A spring clip holds a toy flower on the rim of a drinking glass. Its outer jaw touches the glass with a hard plastic lip, and needs something soft beside the lip that stops it from creeping sideways and rattling.

- Seat: a flat on the jaw, 14 mm wide and 8 mm high, directly above the lip.
- The lip stands 2.0 mm proud of that flat.
- As the jaw opens it leans, and the gap between flat and glass closes by about 0.1 to 0.4 mm.
- The glass is round, 37.4 mm in radius, and touches in the middle of the jaw's width.
- It must stay on the jaw when the clip is taken off, and a child of 8 must be able to fit it.
- Indoors, with the odd splash of water.
- 50,000 a year.

The gap is 1.6 to 1.9 mm in use, so a soft pad 2 mm thick is always lightly squeezed in its middle and yet takes little force from the lip. I use self-adhesive foam strip, kiss-cut on a steel-rule die: the child peels it off and sticks it on, and the die is cheap.

The pad is 10 mm wide, not the full 14. The glass curves away from the jaw, by 5² / (2 × 37.4) = 0.33 mm at the pad's edge, which still touches when the gap is at its smallest. At 7 mm from the middle it would be 0.66 mm, and the foam there would hang free. A height of 5 mm leaves 3 mm of the flat spare for a child's aim. The corners are rounded to 1 mm, since a sharp corner is where a pad starts to peel.

The part in OpenSCAD (millimetres):

```openscad
// Foam pad.

$fn = 96;

PAD_W = 10;
PAD_H = 5;
PAD_T = 2;
CORNER_R = 1;

linear_extrude(PAD_T)
    offset(r = CORNER_R)
        square([PAD_W - 2 * CORNER_R, PAD_H - 2 * CORNER_R], center = true);
```
